The lifting door of a hot wash cabinet slides in two upright guide channels. Each channel is held to the cabinet's front at three heights. Design the holder.

- Bridge the 101 mm from the door post's rear face to the chamber's jamb, and tie the two together.
- The guide's web is 3 mm thick. An M8 × 16 screw, put in from the door's side, passes it 38 mm behind the post's rear face. A 1.6 mm washer behind the web sets the guide to the door. The guide comes off for transport.
- Room outside the web: 56 mm.
- Holders stand at 760, 1,230 and 1,700 mm. If one cylinder alone holds the 680 N door, 938 mm off its middle, sliders 900 mm apart push a guide outward with 680 × 938 / 900 = 709 N, at 2,808 mm. The top holder takes 709 × 1,578 / 470 = 2,380 N.
- Damp air, detergent splashes.
- 240 a year.

The lug is a plain length of 30 × 12 mm flat bar in stainless 304, sawn to 101 mm so that its ends meet post and jamb, where they are welded. One bar thus ties the two sheets together and carries the guide. Stainless stands the splashes, and a sawn bar needs no tooling at 240 a year.

The M8 thread goes straight through the bar, 38 mm from the post. The screw can then be driven from the door's side, with no nut to hold in the closed space behind. Web and washer take 4.6 mm of the 16 mm screw, so 11.4 mm is left for the thread, and the 12 mm bar uses all of it.

The outward push bends the bar between its ends. At the hole 22 mm of its height is left, so 2,380 × 38 × 63 / 101 = 56,400 N·mm on 22 × 12² / 6 = 528 mm³ gives 107 MPa. That is about half the yield of annealed 304, even if the welded ends are counted as free.

The model, in CadQuery:

```python
"""Guide lug. Ties the door post to the jamb, and carries the guide."""

import cadquery as cq

M8 = (8, 1.25)
JAMB_X = 101
DOOR_X = 38
GUIDE_LUG_T = 12

result = (
    cq.Workplane("XZ")
    .moveTo(JAMB_X / 2, 0)
    .rect(JAMB_X, 2 * 15)
    .moveTo(DOOR_X, 0)
    .circle(M8[0] / 2)
    .extrude(GUIDE_LUG_T / 2, both=True)
)
```
